In a 96-channel pipetting head, one plate moves 96 pistons, each of which displaces air in its own channel. Design that piston. Datum: the plate's top face at the zero position.
- Volume: 200 µl, plus at least 10% to blow out, from a stroke of 35 mm upward. The plate also goes 10 mm below zero.
- Seal: O-ring 3 x 1.5 mm in a 5.7 mm pocket, its lower side 23.6 mm below the datum. It must stay on the full diameter throughout.
- The channel, 3.3 mm wide, ends 71.5 mm below the datum.
- Plate: 3.3 mm hole, with a counterbore 5 mm wide and 2.02 mm deep, closed by a flat cover. The piston should find its seal sideways by itself.
- All channels should deliver alike; within 1% from diameter.
- Axial load up to 11 N; humid air, traces of solvent.
- 19,200 a year.

At 19,200 a year, turning each piston from bar would waste time and metal. I cold-head it from 304 stainless wire, then grind the shank and both sides of the head. Stainless resists the damp air.

The shank is 3.03 mm. It displaces 7.21 × 35 = 252 µl, above the 220 µl needed, and squeezes the ring's 1.5 mm cord into 1.335 mm, or 11%. Grinding matters for volume: 0.01 mm on the diameter changes it by 0.7%.

Length has a narrow window. At the top the tip must stay below 23.6 + 35 = 58.6 mm, and at the bottom it must end above 71.5 − 10 = 61.5 mm. I take 61 mm, with a taper over the last 0.8 mm that leads it through the ring.

The head, 4.5 mm wide and 2 mm high, is loose in its counterbore, so the piston floats sideways until its shank meets the plate's 3.3 mm hole, 0.13 mm each way. Up and down it has only 0.02 mm, so little stroke is lost on reversing.

The model, in CadQuery:

```python
"""Piston."""

import cadquery as cq

PISTON_D = 3.03
PISTON_L = 61
PISTON_HEAD = (4.5, 2)


def make_piston():  # its head floats under the plate's flat cover, so that it finds its seal
    r, head, neck = PISTON_D / 2, PISTON_HEAD[0] / 2, -PISTON_HEAD[1]
    return (
        cq.Workplane("XZ")
        .polyline([(0, 0), (head, 0), (head, neck), (r, neck), (r, 0.8 - PISTON_L), (r - 0.3, -PISTON_L), (0, -PISTON_L)])
        .close()
        .revolve(360, (0, 0), (0, 1))
    )


result = make_piston()
```
